When the sliding door of an enclosed lathe is shut, the end of its top sheet stops just short of the fixed panel on the right, and this part has to keep chips and coolant from flying up through the slot that remains. Zero is the underside of that panel's folded top, the panel's front face and the edge of the door opening: the door's top sheet lies between 15 and 17.5 mm down and ends 3 mm before the opening's edge, the clear opening for the operator begins 33 mm down, the panel's side return reaches 25 mm back, and a lip of the roof hangs 230 mm back. The door arrives from the left and must not strike anything; the panel is 2.5 mm painted steel sheet, and 600 pieces are needed a year.

A plain wall at the opening's edge would still leave the 3 mm slot beside the door open to spray from below. The baffle therefore has a lip that reaches under the door.

Its section is a Z. A 25 mm flange is welded under the panel's top, a web drops 25 mm at the opening's edge, and the lip runs 20 mm into the opening. The shut door covers 17 mm of that lip, so spray has to turn twice to get out wherever the lip lies below the slot.

The lip's upper face is 25 mm down, which leaves 7.5 mm under the door's sheet. Its underside is at 27.5 mm, still 5.5 mm above the clear opening.

From front to back the flange and the web run from 26 to 227 mm. They start 1 mm behind the panel's side return and stop 3 mm before the roof's lip.

A lip that started there too would leave the first 26 mm of the slot open, beside the side return, and spray could fly straight up there through a gap 3 mm wide. The lip therefore runs 25 mm further forward than the web, as a flat tongue cut in one piece with it, to 1 mm behind the panel's front face. The door's edge passes in front of that face and clears it. The tongue ends 0.5 mm short of the side return, so that the part goes into place freely; that much of the slot's 3 mm stays open there. A relief cut 1 mm wide parts the tongue from the end of the bend.

It is laser-cut from 2.5 mm sheet, bent twice, welded to the panel and powder-coated with it.

The part in CadQuery (millimetres):

```python
"""Right door baffle. The door's top runs over its lip.

Drawn in the machine's coordinates, x to the right, y to the back and z up: the brief's zero lies at x = 288, y = -450, z = 1663.
"""

import cadquery as cq

FRONT = -450
ROOF = 1668
T = 2.5
CEILING = ROOF - T

OPENING = (-300, 288)
HEADER_Y = (-220, -20)
DOOR_Z = (700, 1648)
DOOR_LAP = 20  # its edge runs 17 over the right panel; its top is cut back this far
FLANGE = 25

x, top, lip = OPENING[1], CEILING - T, DOOR_Z[1] - 10
y0, y1 = FRONT + FLANGE + 1, HEADER_Y[0] - 3
middle = (y0 + y1) / 2

# Section of the bent sheet, extruded towards the front
baffle = (
    cq.Workplane("XZ", origin=(0, y1, 0))
    .polyline([
        (x + FLANGE, top),
        (x, top),
        (x, lip),
        (x - DOOR_LAP, lip),
        (x - DOOR_LAP, lip - T),
        (x + T, lip - T),
        (x + T, top - T),
        (x + FLANGE, top - T),
    ])
    .close()
    .extrude(y1 - y0)
)

# The inside radius of each bend is one thickness
inside = (
    cq.selectors.NearestToPointSelector((x + T, middle, top - T))
    + cq.selectors.NearestToPointSelector((x, middle, lip))
)
outside = (
    cq.selectors.NearestToPointSelector((x, middle, top))
    + cq.selectors.NearestToPointSelector((x + T, middle, lip - T))
)
# The lip's tongue runs forward beside the panel's side return, 0.5 clear of it; a relief cut 1 wide parts it from the bend
tongue = (
    cq.Workplane("XY", origin=(0, 0, lip - T))
    .polyline([
        (x - DOOR_LAP, y0),
        (x - DOOR_LAP, FRONT + 1),
        (x - 0.5, FRONT + 1),
        (x - 0.5, y0 - 1),
        (x - T - 0.5, y0 - 1),
        (x - T - 0.5, y0),
    ])
    .close()
    .extrude(T)
)
result = baffle.edges(inside).fillet(T).edges(outside).fillet(2 * T).union(tongue)
```
